A rail carriage has to tow the building's energy chain, whose end bracket sits beyond the carriage. Measured from the corner of the carriage plate, four M8 tapped holes lie 25 and 200 mm in from the end edge, and 15 and 60 mm in from the long edge. The chain's bracket takes four M8 screws, 200 and 265 mm beyond the end edge, at 20 mm outside and 80 mm inside the long edge. The part lies against the underside of the carriage, and the two screws nearest the end also hold a cable hanger beneath it. The chain pulls with up to 500 N along the rail and rests 20 kg on its bracket. The dock is damp. 400 are needed a year.

The chain's weight hangs about 257 mm beyond the last screws, so stiffness decides the shape. A flat strip of 4.76 mm sheet, 165 mm wide, would sag 200 N × 257³ / (3EI) = 3.6 mm. I bend one long edge up into a 60 mm lip, which makes the section over 100 times as stiff in bending. The lip stands 55 mm clear of the carriage's edge.

The sheet is 530 mm long, so it covers both hole groups. All eight holes are 9 mm, laser-cut with the outline, and need no further machining. The 500 N pull runs along the sheet and hardly loads it. Mild steel S235 is enough, and zinc plating keeps it from rusting in the damp.

The part in FreeCAD (millimetres):

```python
"""Tow plate. x runs along the rail and z up. The carriage's end edge is at x = 720, its long edge at y = -320 and its underside at z = 4.76."""

import math
import FreeCAD as App
import Part
from FreeCAD import Vector

CLEAR = {4: 4.5, 5: 5.5, 6: 6.6, 8: 9, 10: 11, 12: 13.5, 16: 17.5, 20: 22}
BRACKET_T = 4.76
BRACKET_R = 5
TOW_X, TOW_Y, TOW_LIP = (-380, -215), (490, 1020), 60
TOW_SCREWS, CHAIN_SCREWS = [(x, y) for x in (-305, -260) for y in (520, 695)], [(x, y) for x in (-340, -240) for y in (920, 985)]


def angle_sheet(length, heel, toe, leg, t, r):
    """A sheet from toe to heel, where it is bent up."""
    s = math.copysign(1, toe - heel)
    start, end = length
    bend = r + t
    centre = Vector(start, heel + s * bend, bend)
    towards = Vector(0, -s, -1).normalize()

    inside = [
        Vector(start, heel + s * bend, 0),
        Vector(start, toe, 0),
        Vector(start, toe, t),
        Vector(start, heel + s * bend, t),
    ]
    upright = [
        Vector(start, heel + s * t, bend),
        Vector(start, heel + s * t, leg),
        Vector(start, heel, leg),
        Vector(start, heel, bend),
    ]
    edges = Part.makePolygon(inside).Edges
    edges.append(Part.Arc(inside[-1], centre + towards * r, upright[0]).toShape())
    edges += Part.makePolygon(upright).Edges
    edges.append(Part.Arc(upright[-1], centre + towards * bend, inside[0]).toShape())
    return Part.Face(Part.Wire(edges)).extrude(Vector(end - start, 0, 0))


TOW_HOLES = [(y, x, BRACKET_T) for x, y in TOW_SCREWS + CHAIN_SCREWS]
blank = angle_sheet(TOW_Y, *TOW_X, TOW_LIP, BRACKET_T, BRACKET_R)
holes = [Part.makeCylinder(CLEAR[8] / 2, BRACKET_T, Vector(*at), Vector(0, 0, -1)) for at in TOW_HOLES]

result = blank.cut(holes)
Part.show(result)
```
